An alignment pin enters the busway housing before the live contacts touch when this plug-in switch is hung, and it guides them home. It needs a firm mount on the back of the enclosure. Measure from the pin's axis, and from the back wall toward the busway.

- Pin: 12 mm across, with a 9 mm tail for riveting. Its shoulder must sit 26 mm from the wall, and its tip then stands at 73.2 mm.
- Back wall: two M6 threads, 44 mm to one side of the pin and 26 mm apart across that direction. Their screws are driven from the busway side.
- Busway housing: its face with the pin's hole lies 43 mm from the wall.
- Load: a fitter may rest the unfused switch, 25.5 kg or 250 N, on the pin's tip, sideways and square to the line from pin to screws.
- Indoors. 1,500 a year.

The pin's seat stands 26 mm off the wall and 44 mm from the screws, so the bracket is a Z: a flange on the wall, an upright web, and a shelf for the pin. The shelf steps away from the screws, which leaves them open to a straight driver. Its face is 17 mm short of the busway housing.

Raising the seat also shortens the pin. Only 47 mm of it stands free, where a pin seated on the wall would have 73 mm to bend.

The worst load is the switch resting on the pin's tip. That twists the flange with 250 N x 71 mm = 17.8 N·m. In a section of 46 x 4 mm the shear is 3 x 17,800 / (46 x 4²) = 73 MPa, well within S355.

The bracket is laser-cut with all its holes, then bent twice at an inside radius of 4 mm, one thickness. The pin's tail goes through a 9.2 mm hole and is riveted behind the shelf, where the offset leaves room for its head. Zinc plating protects it.

The model, in CadQuery:

```python
"""Pin bracket.

The pin's axis stands at x = 182, y = 0. The back wall's outer face is z = 0, and the busway lies toward -z.
"""

import cadquery as cq

LEVER = 4
M6_HOLE = 6.6
PIN_X = 182
PIN_TAIL = 9
PIN_SEAT = 26
SIDES = (-1, 1)
PIN_SCREWS = [(138, s * 13) for s in SIDES]

web_left = PIN_X - 22 - LEVER / 2
web_right = PIN_X - 22 + LEVER / 2

bracket = (
    cq.Workplane("XZ")
    .polyline([
        (PIN_X - 54, 0),
        (web_right, 0),
        (web_right, LEVER - PIN_SEAT),
        (PIN_X + 14, LEVER - PIN_SEAT),
        (PIN_X + 14, -PIN_SEAT),
        (web_left, -PIN_SEAT),
        (web_left, -LEVER),
        (PIN_X - 54, -LEVER),
    ])
    .close()
    .extrude(23, both=True)
)

# Bends: inner radius LEVER, outer radius 2 * LEVER
for x, z, radius in [
    (web_left, -LEVER, LEVER),
    (web_right, 0, 2 * LEVER),
    (web_right, LEVER - PIN_SEAT, LEVER),
    (web_left, -PIN_SEAT, 2 * LEVER),
]:
    bracket = bracket.edges(cq.selectors.NearestToPointSelector((x, 0, z))).fillet(radius)

screw_holes = (
    cq.Workplane("XY", origin=(0, 0, -LEVER - 6))
    .pushPoints(PIN_SCREWS)
    .circle(M6_HOLE / 2)
    .extrude(12)
)
pin_hole = (
    cq.Workplane("XY", origin=(PIN_X, 0, -PIN_SEAT - 6))
    .circle((PIN_TAIL + 0.2) / 2)
    .extrude(12)
)

result = bracket.cut(screw_holes).cut(pin_hole)
```
